- Gives metal that can be removed to balance a motor rotor in its rear plane, so that nothing is cut from the rotor itself.
- Sits on a steel shaft, Ø26.04 over 6 mm with a 1 mm lead-in chamfer behind, against a small step up to Ø28. Datum: that step.
- The rotor's end ring finishes 1 mm in front of the step. A bearing carrier starts 12 mm behind it.
- It goes on from the rear, and then passes through a 50 mm bore with the shaft.
- 18,000 rpm, with shaft and ring up to 100 K above room temperature. It must never shift. 3,000 a year.

A key or a screw would itself unbalance the shaft, so the ring is held by shrinkage alone: a 26 mm bore on the 26.04 mm seat. Steel is the choice because it grows with the shaft. An aluminium ring would lose 26 × 11e-6 × 100 = 0.029 mm of that 0.04 mm when hot.

C45 is turned from tube, and only the bore is ground. Speed barely loosens it: at 18,000 rpm the hoop stress at the bore is about 13 MPa, which opens it by 26 × 13 / 210,000 = 0.0016 mm.

The outside is 46 mm, which passes the 50 mm bore with 2 mm all round and puts the metal far out, where a small cut corrects most. At 6 mm long it weighs 53 g. A 0.3 mm chamfer on the leading edge of the bore helps it onto the seat.

The part in build123d (millimetres):

```python
"""Balance ring. z = 0 is its rear face; the chamfered end, at z = 6, goes against the shaft's step."""

from build123d import *

BALANCE_D = 46
BALANCE_ID = 26
BALANCE_L = 6


def land(d, start, end, first=0, last=0):
    """One diameter of a turned profile, with a chamfer at either end (negative in a bore)."""
    return list(dict.fromkeys([(d - 2 * first, start), (d, start + abs(first)), (d, end - abs(last)), (d - 2 * last, end)]))


def turned(outside, inside):
    with BuildPart() as body:
        with BuildSketch(Plane.XZ):
            Polygon(*[(d / 2, z) for d, z in dict.fromkeys(outside + inside[::-1])], align=None)
        revolve(axis=Axis.Z)
    return body.part


BALANCE_RING = land(BALANCE_D, 0, BALANCE_L), land(BALANCE_ID, 0, BALANCE_L, 0, -0.3)

result = turned(*BALANCE_RING)
```
